A frame on the wearer's back is held upright by a strap over each shoulder. Design the cushion under the left strap.

Datum: forward from the frame's upright axis, and up or down from the crest of the pad's cover. This cover is 0.5 mm thick and lies on the pad's outside. Its outer face follows a line through (64, −90), (82, −38), (135, 0), (215, −2), (291, −103) and (291, −233) mm, well rounded, in a plane that leans 15° with the slope of the shoulder. The strap line runs 88 to 106 mm from the wearer's middle.

A 38 mm webbing tab is sewn on top, just forward of the crest's rear end. At the front, a chest strap is sewn about 155 mm below the crest and a side strap about 185 mm below; both are 25 mm wide. The edge will be bound with tape that covers 6 mm of each face.

A knock can pull the strap with 100 N. Worn all shift, often damp; 20 a year.

Comfort here means spreading a narrow pull. A pad 60 mm wide carries the strap's load over more than the tab's 38 mm, which lowers the pressure by about a third. With 6 mm of tape along each edge, 48 mm stays clear for sewing the tab.

The pad is a single piece of 15 mm closed-cell polyethylene foam, which doesn't soak up sweat, cut as a band about 385 mm long and shaped warm over a form. It starts behind the shoulder, crosses the crest and runs down the chest to about 20 mm below the side strap, so both front straps have padding behind their seams.

In the flat, the centre line curves gently to follow the strap's path from 88 mm out to 106 mm and back to 98 mm. The bends over the shoulder have radii of 50 to 90 mm at the cover. On the foam's inside, where it would crease, that leaves 34.5 to 74.5 mm. This is at least 2.3 times its thickness, large enough for foam that is shaped warm. The ends have 12 mm corners that the tape can follow.

The part in FreeCAD (millimetres):

```python
"""Left shoulder pad. x is the wearer's right, y is forward from the frame's upright axis and z is up.
The crest lies at 18 in the profile, which is z = 617."""

import math
import FreeCAD as App
import Part
from FreeCAD import Vector

PAD = 15
FACING = 0.5
SHOULDER_AT, SHOULDER_SLOPE, SHOULDER_WIDTH, CHEST_Y = (100, 0, 600), 15, 60, 291
SHOULDER_PROFILE = [(64, -72), (82, -20, 50), (135, 18, 60), (215, 16, 70), (CHEST_Y, -85, 90), (CHEST_Y, -215)]
Y = Vector(0, 1, 0)
Z = Vector(0, 0, 1)


def polar(radius, angle):
    return Vector(radius * math.cos(math.radians(angle)), radius * math.sin(math.radians(angle)), 0)


def rounded(corners):
    """A polygon through corners (x, y, radius)."""
    arcs = []
    for before, (x, y, radius), after in zip(corners[-1:] + corners[:-1], corners, corners[1:] + corners[:1]):
        corner = Vector(x, y, 0)
        back = (Vector(before[0], before[1], 0) - corner).normalize()
        ahead = (Vector(after[0], after[1], 0) - corner).normalize()
        half = (math.pi - back.getAngle(ahead)) / 2
        tangent = radius * math.tan(half)
        middle = corner + (back + ahead).normalize() * (radius * (1 / math.cos(half) - 1))
        arcs.append((corner + back * tangent, middle, corner + ahead * tangent))
    edges = []
    for arc, following in zip(arcs, arcs[1:] + arcs[:1]):
        edges += [Part.Arc(*arc).toShape(), Part.makeLine(arc[2], following[0])]
    return Part.Face(Part.Wire(edges))


class Zone:
    """One straight or bend of a drape."""

    def __init__(self, u, length, point, heading, radius, turn):
        self.u, self.length, self.point = u, length, point
        self.heading, self.radius, self.turn = heading, radius, turn


class Drape:
    """Sheet, foam or cloth bent about parallel axes. Its profile lies in `plane`, begins at `start` with `heading`,
    and runs through straights (a length) and bends (radius, turn to the left). The sheet lies `lift` to the right
    of it. In the flat, u runs along the profile and v along the plane's normal."""

    def __init__(self, plane, start, heading, run, thick, lift=0):
        self.plane, self.thick, self.lift, self.zones = plane, thick, lift, []
        u, point = 0, Vector(start[0], start[1], 0)
        for item in run:
            radius, turn = item if isinstance(item, tuple) else (0, 0)
            zone = Zone(u, item, point, heading, radius, turn)
            if turn:
                zone.length = math.radians(abs(turn)) * (self.inner(zone) + self.k(zone) * thick)
            self.zones.append(zone)
            u += zone.length
            point, heading = self.along(zone, u)

    @staticmethod
    def run_through(corners):
        """The straights and bends between corners (x, y, radius)."""
        legs = [Vector(b[0] - a[0], b[1] - a[1], 0) for a, b in zip(corners, corners[1:])]
        run, taken = [], 0
        for leg, after, corner in zip(legs, legs[1:], corners[1:]):
            turn = math.degrees(math.atan2(leg.cross(after).z, leg.dot(after)))
            tangent = corner[2] * math.tan(math.radians(abs(turn) / 2))
            run += [leg.Length - taken - tangent, (corner[2], turn)]
            taken = tangent
        return run + [legs[-1].Length - taken]

    @classmethod
    def through(cls, plane, corners, thick, lift=0):
        """A drape through its profile's corners."""
        (x0, y0, *_), (x1, y1, *_) = corners[:2]
        return cls(plane, (x0, y0), math.degrees(math.atan2(y1 - y0, x1 - x0)), cls.run_through(corners), thick, lift)

    def inner(self, zone):
        return zone.radius + self.lift if zone.turn > 0 else zone.radius - self.lift - self.thick

    def k(self, zone):
        ratio = self.inner(zone) / self.thick
        return 0.38 if ratio <= 1 else 0.43 if ratio <= 3 else 0.5

    @staticmethod
    def centre(zone):
        return zone.point + polar(zone.radius, zone.heading + math.copysign(90, zone.turn))

    @staticmethod
    def along(zone, u):
        if not zone.turn:
            return zone.point + polar(u - zone.u, zone.heading), zone.heading
        heading, side = zone.heading + zone.turn * (u - zone.u) / zone.length, math.copysign(90, zone.turn)
        return zone.point + polar(zone.radius, zone.heading + side) - polar(zone.radius, heading + side), heading

    def frame(self, u, zone):
        """The placement that touches the sheet's underside at u."""
        point, heading = self.along(zone, u)
        ahead, up = polar(1, heading), polar(1, heading - 90)
        return self.plane * App.Placement(point + up * self.lift, App.Rotation(ahead, Z, up, "ZXY"))

    def flat(self, point, radius=0):
        """Where a point near the sheet lies in the flat."""
        local, best = self.plane.inverse().multVec(Vector(*point)), []
        spot = Vector(local.x, local.y, 0)
        for zone in self.zones:
            if zone.turn:
                a, b = zone.point - self.centre(zone), spot - self.centre(zone)
                run = math.degrees(math.atan2(a.cross(b).z, a.dot(b))) / zone.turn * zone.length
            else:
                run = (spot - zone.point).dot(polar(1, zone.heading))
            u = zone.u + min(max(run, 0), zone.length)
            best.append(((self.along(zone, u)[0] - spot).Length, u))
        return min(best)[1], local.z, radius

    def bent(self, blank):
        """The solids of the blank as bent, one for each straight and bend."""
        solids = []
        for zone in self.zones:
            first, last = zone is self.zones[0], zone is self.zones[-1]
            window = Part.makePlane(zone.length + 50 * first + 50 * last, 2 * 999, Vector(zone.u - 50 * first, -999, 0))
            for face in blank.common(window).Faces:
                if zone.turn:
                    solids.append(self.rolled(zone, face))
                else:
                    solids.append(face.extrude(Z * self.thick).transformed(self.frame(0, zone).toMatrix()))
        return solids

    def rolled(self, zone, face):
        rim = [e.discretize(25) for e in face.Edges]
        u0, u1 = min(p.x for e in rim for p in e), max(p.x for e in rim for p in e)
        longest = max((e[-1] - e[0]).Length for e in rim if abs(e[-1].x - e[0].x) > 1e-6)
        count, sections = max(4, round(max(u1 - u0, longest) / 4)), []
        for u in (u0 + (u1 - u0) * i / count for i in range(count + 1)):
            vs = [a.y + (b.y - a.y) * (u - a.x) / (b.x - a.x) for e in rim for a, b in zip(e, e[1:])
                  if abs(b.x - a.x) > 1e-6 and min(a.x, b.x) - 1e-6 <= u <= max(a.x, b.x) + 1e-6]
            corners = ((min(vs), 0), (max(vs), 0), (max(vs), self.thick), (min(vs), self.thick), (min(vs), 0))
            frame = self.frame(u, zone)
            sections.append(Part.makePolygon([frame.multVec(Vector(0, v, w)) for v, w in corners]))
        return Part.makeLoft(sections, True, False, False, 8)


def band(middle, width, end_radius=0):
    """A strap along the corners (u, v, radius) of its centre line."""
    points = [Vector(c[0], c[1], 0) for c in middle]
    ways = [(b - a).normalize() for a, b in zip(points, points[1:])]
    edges = {1: [], -1: []}
    for i, (point, corner) in enumerate(zip(points, middle)):
        before, after = ways[max(i - 1, 0)], ways[min(i, len(ways) - 1)]
        mitre = Z.cross(before + after) * (width / 2 / (1 + before.dot(after)))
        for side in edges:
            if i in (0, len(points) - 1):
                radius = end_radius
            else:
                radius = corner[2] - side * math.copysign(width / 2, before.cross(after).z)
            edge = point + mitre * side
            edges[side].append((edge.x, edge.y, radius))
    return rounded(edges[1] + edges[-1][::-1])


SHOULDER_NORMAL = Vector(math.cos(math.radians(SHOULDER_SLOPE)), 0, -math.sin(math.radians(SHOULDER_SLOPE)))
SHOULDER_PLANE = App.Placement(Vector(*SHOULDER_AT), App.Rotation(Y, SHOULDER_NORMAL.cross(Y), SHOULDER_NORMAL, "ZXY"))
SHOULDER_WAY = [(88, 64, 536, 0), (102, 130, 616, 150), (106, 262, 556, 200), (98, CHEST_Y, 412, 0)]  # x, y, z, radius


def shoulder_outline(drape):
    return band([drape.flat(c[:3], c[3]) for c in SHOULDER_WAY], SHOULDER_WIDTH, 12)


drape = Drape.through(SHOULDER_PLANE, SHOULDER_PROFILE, PAD, FACING)
solids = drape.bent(shoulder_outline(drape))
piece = solids[0].multiFuse(solids[1:]).removeSplitter()

result = piece.mirror(Vector(0, 0, 0), Vector(1, 0, 0))
Part.show(result)
```
